This piece joins a drive wheel of a mobility robot to its reducer and carries the wheel's load, outdoors. Measured inward from the wheel's mounting face, two 35 × 62 × 14 mm angular contact bearings lie at 19 to 33 and 39 to 53 mm, and a 42 mm lip seal at 12 to 19 mm. The housing ends at 11 mm and the reducer's case begins at 63 mm. The reducer's 20 mm shaft reaches to 27 mm from the face, with a 6 mm key, 28 mm long, standing 2.5 mm proud. The wheel has a 60 mm bore and four M10 screws on a 100 mm circle. It carries 1,226 N, 22 mm inside the face, a side force of 613 N at 178 mm radius, and 130 Nm peak torque. Ten a year.

The torque goes through a key and the load through a 35 mm journal, so I turn the spindle from 42CrMo4 and broach its keyway. At peak torque the key bears at 130,000 / 10 / (2.5 × 28) = 186 MPa. The side force bends the journal with 613 × 178 = 109 Nm. Over the hollow 35/20 mm section that is about 30 MPa, not counting the keyway.

- The bearing seats are 0.02 mm oversize for a press fit. The inner end is threaded M35 × 1.5 for a nut that preloads both bearings against the 42 mm shoulder.
- That shoulder is also the seal's running surface.
- The flange is 120 mm across and 10 mm thick, threaded M10. It clears the housing by 1 mm.
- A 59.84 mm spigot, 12 mm long, centres the wheel.
- The bore widens to 30 mm at the outer end and takes a sealing plug.

The part in OpenSCAD (millimetres):

```openscad
// Spindle. The wheel's mounting face is at z = 126, and z rises outward, toward the wheel.

$fn = 96;
eps = 0.01;

WHEEL_PLAY = 0.16;
LEAD_IN = 0.5;
SEAT_FIT = 0.02;
KEY = [6, 2.8];  // DIN 6885, for a 20 mm shaft: width, depth in hub
OUTPUT_D = 20;
HUB_BEARING = [35, 62, 14];  // 7007
HUB_BEARING_Z = [73, 93];
LOCKNUT_T = 8;
SEAL_BORE = 42;
SPINDLE_FLANGE = 120;
SPINDLE_Z = [116, 126];
WHEEL_PILOT = 60;
WHEEL_PCD = 100;
WHEEL_HOLE = 10;

SEAL_Z = HUB_BEARING_Z[1] + HUB_BEARING[2];
SPINDLE_START = HUB_BEARING_Z[0] - LOCKNUT_T;
SPINDLE_END = SPINDLE_Z[1] + 12;

function walk(steps) = [for (s = steps) for (z = [s[1], s[2]]) [s[0] / 2, z]];

function reversed(list) = [for (i = [len(list) - 1 : -1 : 0]) list[i]];

// Half section (r, z) from steps (d, z from, z to), both listed upward, with a lead-in on every outer corner.
function lathe_profile(outside, inside) =
    let (corners = concat(walk(outside), reversed(walk(inside))), n = len(corners))
    [for (i = [0 : n - 1])
        let (
            b = corners[i],
            back = corners[(i + n - 1) % n] - b,
            on = corners[(i + 1) % n] - b,
            size = min(LEAD_IN, 0.4 * norm(back), 0.4 * norm(on))
        )
        each (size > 0.05 && cross(on, back) > 0
            ? [b + back / norm(back) * size, b + on / norm(on) * size]
            : [b])
    ];

SPINDLE = lathe_profile(  // its inner end is threaded M35 x 1.5 for a self-locking bearing nut
    [
        [HUB_BEARING[0], SPINDLE_START, HUB_BEARING_Z[0] + 2],
        [HUB_BEARING[0] + SEAT_FIT, HUB_BEARING_Z[0] + 2, SEAL_Z],
        [SEAL_BORE, SEAL_Z, SPINDLE_Z[0]],
        [SPINDLE_FLANGE, SPINDLE_Z[0], SPINDLE_Z[1]],
        [WHEEL_PILOT - WHEEL_PLAY, SPINDLE_Z[1], SPINDLE_END]
    ],
    [
        [OUTPUT_D, SPINDLE_START, SPINDLE_Z[0] - 6],
        [30, SPINDLE_Z[0] - 6, SPINDLE_END]
    ]);

module keyway() {
    translate([0, -KEY[0] / 2, SPINDLE_START - eps])
        cube([OUTPUT_D / 2 + KEY[1], KEY[0], SPINDLE_Z[0] - SPINDLE_START + eps]);
}

module wheel_holes() {
    for (k = [0 : 3])
        rotate([0, 0, 45 + 90 * k])
            translate([WHEEL_PCD / 2, 0, SPINDLE_Z[0] - eps])
                cylinder(d = WHEEL_HOLE, h = SPINDLE_Z[1] - SPINDLE_Z[0] + 2 * eps);
}

difference() {
    rotate_extrude($fn = 192) polygon(SPINDLE);
    keyway();
    wheel_holes();
}
```
